In a drone's power box, a flat copper link has to be joined to a contactor terminal that lies 25 mm below it. Your part bridges that gap.

The terminal is a flat round face, 16 mm across, with an M8 thread in its middle. The link above is 20 mm wide with a 9 mm hole on the same axis. One M8 screw from above clamps link, your part and terminal together. A bar of the other pole of the contactor passes 12 mm from the axis at the terminal's level. Keep at least 3 mm of air to it, at 148 V.

The current is 350 A, and 500 A for a minute. The box is sheltered but not dry. 120 a year.

The post carries the current and the screw only clamps, so the post is copper. It is a plain tube: 16 mm outside, 9 mm bore, 25 mm long.

Sixteen millimetres uses the terminal's whole face and leaves 4 mm of air to the neighbouring bar. A wider post would gain no contact area and lose air gap. The bore clears the M8 screw.

That leaves 137 mm² of copper, or 3.6 A/mm² at 500 A. Over 25 mm its resistance is about 3 microohms, so it makes less than 1 W of heat.

It is turned from bar, parted off and faced to length, because square, flat ends matter more here than anything else. Tin keeps the joints from tarnishing in damp air.

The model, in CadQuery:

```python
"""Link post."""

import cadquery as cq

TRAY_T = 2.5
TRAY_FLOOR = -80
CONTACTOR_H = 55
TERMINAL = (16, 4)
BAR_T = 5
BAR_GAP = 20
BAR_Z = TRAY_FLOOR + TRAY_T + CONTACTOR_H
RETURN_Z = BAR_Z + BAR_T + BAR_GAP
CLEAR = {3: 3.4, 4: 4.5, 5: 5.5, 6: 6.6, 8: 9}


def ring(outside, bore, height):
    return cq.Workplane("XY").circle(outside / 2).circle(bore / 2).extrude(height)


LINK_POST = (TERMINAL[0], CLEAR[8], RETURN_Z - BAR_Z)

result = ring(*LINK_POST)
```
